Three times in each robot arm, 3,000 a year, a plate connects a joint's gear to the next link, passing up to 270 N m when the brake slips. From the mounting face, z = 0, the link offers an 84 mm bore 4 mm deep, eight M4 threads on a 102 circle (30, 60, 120, 150, 210, 240, 300, 330°) and a 3 mm dowel on it at 0°; the gear ring, 85 mm across, sits at z 9 on an O-ring of 68 mm mean diameter and 1 mm cord, with sixteen M4 screws on a 77 circle that reach down to z 2.2. It also holds a 22.04 mm tube pressed through its centre, a floating 47 x 7 mm bearing at z 1.7 on a disc spring 0.9 mm high, and an M3 screw from below at 90°, 27 mm from the axis; a greased rubber lip, 115.9 mm in bore at z 4.3, runs round it, bent out by 0.4 mm.

Torque passes by friction under the gear screws. At 270 N m each must hold 270 / 0.0385 / 16 = 438 N, which at a friction of 0.15 needs 2.9 kN of clamping. The threads are therefore in 7075-T6, with 6.8 mm of engagement. The plate is round and stepped, so it is turned from bar in two set-ups and drilled.

A pilot 83.97 mm across and 3.5 mm long centres it in the link. The 118 mm rim is 5 mm thick and takes the eight link screws. These pass the same torque by friction: 270 / 0.051 / 8 = 662 N each, which needs 4.4 kN of clamping. An M4 of class 8.8 gives hardly that when fully tightened, so they must be of class 10.9, tightened to 3.5 N m for about 5 kN. Inside it the plate rises to z 9, with a small lip that centres the gear ring.

The 47 mm bore starts at z 0.8, so spring and bearing fit below the gear face. A floor of 4.3 mm remains under them, and the tube is pressed into that.

The rubber lip runs on a rebate 116.7 mm across at the top of the rim. Its edges are chamfered 0.3 mm so that they do not cut the lip.

CAD program (FreeCAD, mm):

```python
"""Large output plate. The motor shaft's floating bearing slides in its bore, on a disc spring."""

import math
import FreeCAD as App
import Part
from FreeCAD import Vector


class LARGE:
    rim_r = 59
    screw, bolt_r, pilot_r, output_r, output_bolts = 4, 51, 42, 38.5, 16
    spline, spline_r = (9, 19), 42.5
    bearing_r, bearings = 23.5, (1.7, 39)
    ring_seals = (34, 45)
    tube_r, mount_r = 11, 27


FIT = 0.015  # play of a pilot, on the radius
LEAD = 0.4  # lead-in chamfer
RIM = 5  # bright edge of the output plate
SPIGOT = 3.5
PORT_BOLTS = (30, 60, 120, 150, 210, 240, 300, 330)


class DOWEL:
    d = 3


BEARING_SPRING = 0.9  # as fitted


class GROOVE:
    width, depth = 1.5, 0.78


class TRACK:
    """The rebate in the output plate's rim, round which the wiper's lip runs, and the chamfer on its two edges."""
    inset, height, edge = 0.65, 1.6, 0.3


PITCH = {2: 0.4, 3: 0.5, 4: 0.7, 6: 1}
CLEAR = {2: 2.4, 3: 3.4, 4: 4.5, 6: 6.6}
OVER = App.Rotation(Vector(1, 0, 0), 180)


def polar(r, angle):
    return r * math.cos(math.radians(angle)), r * math.sin(math.radians(angle))


def tan(angle):
    return math.tan(math.radians(angle))


def circle_of(r, angles, z):
    """Places on a bolt circle, looking up."""
    return [App.Placement(Vector(*polar(r, a), z), App.Rotation()) for a in angles]


def round_piece(*corners):
    """A round piece from the corners (r, z) of its half section; a third number chamfers that corner."""
    points = []
    for k, corner in enumerate(corners):
        here = Vector(corner[0], 0, corner[1])
        if len(corner) > 2:
            for b in (corners[k - 1], corners[(k + 1) % len(corners)]):
                points.append(here + (Vector(b[0], 0, b[1]) - here).normalize() * corner[2])
        else:
            points.append(here)
    section = Part.Face(Part.makePolygon(points + points[:1]))
    return section.revolve(Vector(0, 0, 0), Vector(0, 0, 1), 360)


def ring(r0, r1, z0, z1):
    return round_piece((r0, z0), (r1, z0), (r1, z1), (r0, z1))


def holes(places, d, depth, kind="drill"):
    """What like holes take away, each going down from its place. kind: drill, tap (blind) or ream."""
    r = d / 2
    side = [(0, 0.05), (r, 0.05), (r, -depth)]
    if kind == "tap":
        core_r = (d - PITCH[d]) / 2
        drilled = depth + 2 * PITCH[d]
        side += [(core_r, -depth), (core_r, -drilled), (0, -drilled - core_r * tan(31))]
    else:
        side.append((0, -depth))
    tool = round_piece(*side)
    return [tool.transformed(place.toMatrix()) for place in places]


def output_screws(s, z):
    """Screws of class 12.9, at the gear maker's torque, clamp the circular spline to the output plate."""
    return circle_of(s.output_r, [360 * k / s.output_bolts for k in range(s.output_bolts)], z)


def output_plate_holes(s):
    return (holes(circle_of(s.bolt_r, PORT_BOLTS, RIM), CLEAR[s.screw], RIM)
            + holes(circle_of(s.bolt_r, [0], RIM), DOWEL.d + 0.1, RIM, "ream")
            + holes(output_screws(s, s.spline[0]), s.screw, s.spline[0] - 1, "tap")
            + holes([App.Placement(Vector(0, s.mount_r, -SPIGOT), OVER)], 3, 6, "tap"))


def spring_seat(s):
    return s.bearings[0] - BEARING_SPRING


def output_groove(s):
    r, top = s.ring_seals[0], s.spline[0]
    return ring(r - GROOVE.width / 2, r + GROOVE.width / 2, top - GROOVE.depth, top)


s = LARGE

seat, top, pilot_r, lip_r = spring_seat(s), s.spline[0], s.pilot_r - FIT, s.spline_r + FIT
plate = round_piece((s.tube_r, -SPIGOT), (pilot_r, -SPIGOT, LEAD), (pilot_r, 0), (s.rim_r, 0, LEAD), (s.rim_r, RIM - TRACK.height, TRACK.edge),
                    (s.rim_r - TRACK.inset, RIM - TRACK.height), (s.rim_r - TRACK.inset, RIM, TRACK.edge), (lip_r + 2, RIM),
                    (lip_r + 2, top + 2), (lip_r, top + 2, LEAD), (lip_r, top), (s.bearing_r, top, LEAD), (s.bearing_r, seat),
                    (s.tube_r, seat, 0.3))
plate = plate.cut(output_groove(s))
plate = plate.cut(output_plate_holes(s))

result = plate
Part.show(result)
```
